This block joins one finger of a prosthetic hand, and the screw drive that pulls it, to the hand's knuckle bar. Measure from the knuckle axis, x forward and z up. The bar bears on a face at x = -6.5 and on one at z = -2 behind it, and an M3 screw comes through it from the rear at z = 4.5. The finger's fork is 9.4 mm wide inside and turns 90 degrees on a 3 mm pin in 4.5 mm bushes. A 2 mm thick link hangs on a 2 mm pin at x = 5.7, z = 5.1. The drive's 9 mm spigot lies along x at z = -11.5, with its shoulder at x = -25.5, and an M3 guide screw enters it from below at x = -22.6. On two of a hand's four blocks, an M2 screw from below at x = -17 holds the palm cover. The drive pulls forward with up to 830 N. We make 800 a year.

The drive's 830 N and the knuckle's reaction close through this one piece, so I mill it from 7075. The post is 9 mm wide, 0.2 mm clear of the fork on each side. A 2.2 mm slot takes the link and leaves 3.4 mm cheeks for its pin, whose hole is reamed 0.02 mm under size to grip.

Behind and below, a 15 mm square lobe, 13 mm long, surrounds the 9 mm bore. Its rear face takes the drive's shoulder, and it leaves 3 mm of thread for the guide screw. The neck under the bar is the weak section: 9 mm wide and 3.9 mm deep at the relief for the bar's edge. 830 N acting 7 mm below its middle gives about 280 MPa with the direct thrust, well under the alloy's yield. An M2 hole under the lobe can take a cover screw. Edges that face the finger are rounded by 3 mm.

The part in build123d (millimetres):

```python
"""Knuckle mount."""

import math
from build123d import *

TONGUE_W = 9  # knuckle post
ANCHOR_PIN = (5.7, 5.1)  # coupling link, from the knuckle
PIN_D = 2
TIGHT = 0.02
BUSH_D = 4.5
LINK_SLOT = 2.2
DRIVE_X, DRIVE_Z = -18, -11.5  # from the knuckle
SPIGOT_D = 9
SHOULDER = -7.5
GUIDE = -4.6
GUIDE_THREAD = 3
SEAT_X, NECK_Z = -6.5, -2  # where a mount lies on the bar
POST_TOP, CHIN_Z, POST_R = 10, -6.5, 3
LOBE, LOBE_FRONT = 15, -12.5
MOUNT_SCREW_Z = 4.5
MOUNT_TAPPED = 6.5
COVER_SCREW_X = -17


def polar(radius, angle, centre=(0, 0)):
    return (centre[0] + radius * math.cos(math.radians(angle)), centre[1] + radius * math.sin(math.radians(angle)))


def bearing(start, end):
    return math.degrees(math.atan2(end[1] - start[1], end[0] - start[0]))


def chain(turns):
    """A face whose straight edges run from arc to arc; an arc is (start, heading, end)."""
    edges = []
    for (start, heading, end), following in zip(turns, turns[1:] + turns[:1]):
        if math.dist(start, end) > 1e-6:
            edges.append(Edge.make_tangent_arc(start, polar(1, heading), end))
        edges.append(Edge.make_line(end, following[0]))
    face = Face(Wire(edges))
    return face if face.normal_at().Z > 0 else -face


def belt(*wheels):
    """The face inside a belt laid anticlockwise round circles (x, y, radius); a negative radius is a hollow, 0 a corner."""
    spans = [bearing(a, b) - math.degrees(math.asin((b[2] - a[2]) / math.dist(a[:2], b[:2]))) for a, b in zip(wheels, wheels[1:] + wheels[:1])]
    return chain([(polar(w[2], spans[k - 1] - 90, w), spans[k - 1], polar(w[2], spans[k] - 90, w)) for k, w in enumerate(wheels)])


def rounded(*corners):
    """The face inside corners (x, y) or (x, y, fillet radius)."""
    turns = []
    for before, corner, after in zip(corners[-1:] + corners[:-1], corners, corners[1:] + corners[:1]):
        come, go = bearing(before, corner), bearing(corner, after)
        back = corner[2] * abs(math.tan(math.radians(go - come) / 2)) if len(corner) > 2 else 0
        turns.append((polar(-back, come, corner), come, polar(back, go, corner)))
    return chain(turns)


def side(point, y=0):
    """A place (x, z) of a digit, with its z along the pivots."""
    return Location((point[0], y, point[1]), (-90, 0, 0))


def endwise(x, point=(0, 0), way=1):
    """A place (y, z) with its z along the hand's x, or against it."""
    return Plane((x, *point), x_dir=(0, 1, 0), z_dir=(way, 0, 0)).location


def from_below(x, z):
    return Location((x, 0, z), (180, 0, 0))


def guide_screw(origin):
    return from_below(origin[0] + GUIDE, origin[1] - LOBE / 2)


def post_outline():
    with BuildSketch() as post:
        add(belt((SEAT_X, POST_TOP, 0), (SEAT_X, NECK_Z, 0), (-13, NECK_Z, 0), (-17, CHIN_Z, 0), (3, CHIN_Z, 0), (3, 0, 5.8), (*ANCHOR_PIN, 3.8)))
        with Locations((SEAT_X - 1.2, NECK_Z + 1.2)):  # relief for the bar's edge
            Circle(1.8, mode=Mode.SUBTRACT)
    return post.sketch


def lobe_outline():
    rear, top = DRIVE_X + SHOULDER, DRIVE_Z + LOBE / 2
    return rounded((rear, top), (rear, top - LOBE), (LOBE_FRONT, top - LOBE), (LOBE_FRONT, top))


LINK_SLOT_FLOOR = [(3.4, 12), (2.8, -0.4), (-0.9, -8)]

with BuildPart() as mount:
    with BuildSketch(Plane.XZ):
        add(post_outline())
    extrude(amount=TONGUE_W / 2, both=True)
    cheeks = mount.faces().filter_by(Axis.Y).edges()
    fillet([edge for edge in cheeks if edge.center().X > SEAT_X + 1 and edge.center().Z > CHIN_Z + 0.1], POST_R)
    with BuildSketch(Plane.XZ):
        add(lobe_outline())
    extrude(amount=LOBE / 2, both=True)
    fillet(mount.edges().filter_by(Axis.X).group_by(Axis.Z)[0], POST_R)
    with BuildSketch(Plane.XZ):  # slot for the coupling link
        add(rounded(*LINK_SLOT_FLOOR, (12, -8), (12, 12)))
    extrude(amount=LINK_SLOT / 2, both=True, mode=Mode.SUBTRACT)
    with Locations(side((0, 0))):
        Hole(BUSH_D / 2)
    with Locations(side(ANCHOR_PIN)):
        Hole((PIN_D - TIGHT) / 2)
    with Locations(endwise(0, (0, DRIVE_Z))):
        Hole(SPIGOT_D / 2)
    with Locations(endwise(SEAT_X, (0, MOUNT_SCREW_Z), -1)):  # M3
        Hole(1.5, MOUNT_TAPPED)
    with Locations(from_below(COVER_SCREW_X, DRIVE_Z - LOBE / 2)):  # M2
        Hole(1, LOBE / 2)
    with Locations(guide_screw((DRIVE_X, DRIVE_Z))):  # M3
        Hole(GUIDE_THREAD / 2, LOBE / 2)

result = mount.part
```
